- In a band saw's vise, a cam sleeve pushes the lead screw to clamp the work. This part lies between the two steel faces, which turn against each other.
- Datum: the cam sleeve's end face, 30 mm across, with a 15 mm bore.
- The lead screw's journal, 14.95 mm, passes through. Its shoulder, 20 mm across, lies 6.1 mm from the datum; about 0.1 mm must stay free.
- Push: up to 4.9 kN, while the sleeve makes its quarter turn. When the crank winds the jaw along, the screw turns many times with little load.
- It is fitted from the crank end, through a threaded nut with a 32 mm core that is already on the vise.
- Greased by hand now and then; some coolant gets in.
- 1,200 a year.

Two steel faces would gall under 4.9 kN with only occasional grease. Phosphor bronze runs well on steel with little lubrication, and as a separate ring it can be replaced when worn.

- **Outside:** 28 mm passes the nut's 32 mm core with 2 mm all round, and stays within the sleeve's 30 mm face.
- **Pressure:** the screw's shoulder is smaller, so it governs. Between 15.1 and 20 mm lie 135 mm2, which gives 4900 / 135 = 36 MPa. That is acceptable for a slow quarter turn. On the sleeve's side the full ring brings it down to 11 MPa.
- **Thickness:** 6 mm fills the gap but for 0.1 mm. It is also more than the 4 mm by which the ring stands out past the shoulder, so the rim helps to carry.
- **Bore:** 15.1 mm turns freely on the journal.

The ring is drilled and parted from bar, then faced to thickness, since that sets the play.

The part in build123d (millimetres):

```python
"""Thrust washer."""

from functools import cache
from math import atan2, cos, degrees, dist, pi, radians, sin
from build123d import *

THRUST_WASHER = (15.1, 28, 6)
Z = (0, 0, 1)
HERE = Location()


def point(frame, *p):
    return list((frame * Pos(*p)).position)


def way(frame, v):
    return list(Vector(point(frame, *v)) - frame.position)


def polar(r, angle, centre=(0, 0)):
    return centre[0] + r * cos(radians(angle)), centre[1] + r * sin(radians(angle))


def rounded(a, b, c):
    """Start, middle and end of the arc at corner b of the path a, b, c; a sharp corner gives one point."""
    turn = shifted(a, b, c, 0)[1]
    if not any(b[2:]) or abs(turn) < 1e-6:
        return [b[:2]]
    radius = b[2] if turn > 0 else -b[2]
    centre, heading = shifted(a, b, c, radius)[0], atan2(b[1] - a[1], b[0] - a[0])
    return [polar(radius, degrees(heading + turn * k / 2) - 90, centre) for k in range(3)]


def outline(corners):
    """A sketch through corners (a, b) or (a, b, radius)."""
    bends = [rounded(*three) for three in zip(corners[-1:] + corners, corners, corners[1:] + corners)]
    with BuildSketch() as sketch:
        with BuildLine():
            arcs = [ThreePointArc(*bend, mode=Mode.PRIVATE) for bend in bends if len(bend) > 1]
            lines = [Line(a[-1], b[0], mode=Mode.PRIVATE) for a, b in zip(bends, bends[1:] + bends) if dist(a[-1], b[0]) > 1e-6]
        make_face([edge for curve in lines + arcs for edge in curve.edges()])
    return sketch.sketch


def oblong(a0, a1, b0, b1, radius=0):
    return [(a0, b0, radius), (a1, b0, radius), (a1, b1, radius), (a0, b1, radius)]


def shifted(a, b, c, by):
    """Corner b of the path a, b, c, moved so that both legs lie further left."""
    first, second = atan2(b[1] - a[1], b[0] - a[0]), atan2(c[1] - b[1], c[0] - b[0])
    first, second = (second if a == b else first), (first if b == c else second)
    turn = (second - first + pi) % (2 * pi) - pi
    return polar(by / cos(turn / 2), degrees(first + turn / 2) + 90, b), turn


def turned(profile, mode=Mode.ADD, at=HERE):
    """Revolves (r, z) corners about z."""
    revolve(at * Plane.XZ.location * outline(profile), Axis(at.position, way(at, Z)), mode=mode)


@cache
def make_ring(bore, outside, width):
    with BuildPart() as part:
        turned(oblong(bore / 2, outside / 2, 0, width))
    return part.part


result = make_ring(*THRUST_WASHER)
```
